Each wing of a foam drone slides onto the body and has to stay there in flight, yet come off by a firm pull or a hard landing. Two of your parts per wing, set in the body, do the holding.

Datum: the inboard wall of the part's seat, on the joint's axis; distances run outboard.
- The wing brings a flat nylon arrowhead, 3 mm thick. It is 3 mm wide at 8 mm, 6.6 mm wide from 12 to 14 mm, then drops at 55 degrees to the axis to a neck 5.2 mm wide. From 21 mm on it widens.
- From 2.5 mm outboard, the body has a slot 15.2 mm wide and 4.2 mm high for the joint. Foam surrounds it.
- Tubes and the next joint limit the width to 26 mm.

Each joint should let go between 5 and 25 N, and press on the foam with no more than 0.1 MPa. Quantity: 6,000 a year.

The holding force has to come from something that bends thousands of times, so the clip is moulded in unfilled nylon, with two spring arms that close behind the arrowhead.

Each arm is 1.5 mm thick, 3 mm wide and about 11 mm long from its root to the barb. The head spreads it by 0.6 mm, which takes 1.1 N in moist nylon (E about 1,000 MPa). The 55 degree back face and friction of 0.35 multiply that by 3.6, so two arms let go at about 8 N. Dry nylon is stiffer and brings it to some 20 N, still inside the range.

Foam can't hold a narrow part against that pull. A flange 20 x 16 mm and 2.5 mm thick spreads it over about 250 mm² around the slot: 0.08 MPa at 20 N. The arms' mouth is flared to guide the head in, and they end at 18.5 mm, before the arrowhead's stem widens.

The part in CadQuery (millimetres):

```python
"""Wing clip. The barbs let go at 8 N (20 N when the nylon is dry), which the flange spreads over 250 mm2 of foam.

x runs outboard from the inboard wall of the seat; z = 0 is the underside of the arms, 1.5 below the joint's axis."""

import math
import cadquery as cq

CLIP_T = 3
CLIP_BASE = 2.5
CLIP_FLANGE = (20, 16)
CLIP_LENGTH = 18.5
ARM_IN = 3.4
ARM_T = 1.5
BARB = 0.7
BARB_AT = 14
BARB_BACK = 55


def tan(a):
    return math.tan(math.radians(a))


def about(middle, size):
    return middle - size / 2, middle + size / 2


tip, out, root = ARM_IN - BARB, ARM_IN + ARM_T, CLIP_BASE + 0.6
half = [(CLIP_BASE / 2, out + 0.6), (CLIP_BASE, out + 0.6), (root, out), (CLIP_LENGTH, out), (CLIP_LENGTH, ARM_IN + 0.5),
        (BARB_AT + BARB + 1, tip), (BARB_AT + BARB / tan(BARB_BACK), tip), (BARB_AT, ARM_IN), (root, ARM_IN), (CLIP_BASE, ARM_IN - 0.6)]
part = cq.Workplane("XY").polyline([(x, -y) for x, y in half] + half[::-1]).close().extrude(CLIP_T)
for z in about(CLIP_T / 2, CLIP_FLANGE[1]):
    plane = cq.Plane(origin=(CLIP_BASE / 2, 0, CLIP_T), xDir=(1, 0, 0), normal=(0, 0, z - CLIP_T))
    part = part.union(cq.Workplane(plane).rect(CLIP_BASE, CLIP_FLANGE[0]).extrude(abs(z - CLIP_T), taper=0.6))

result = part
```
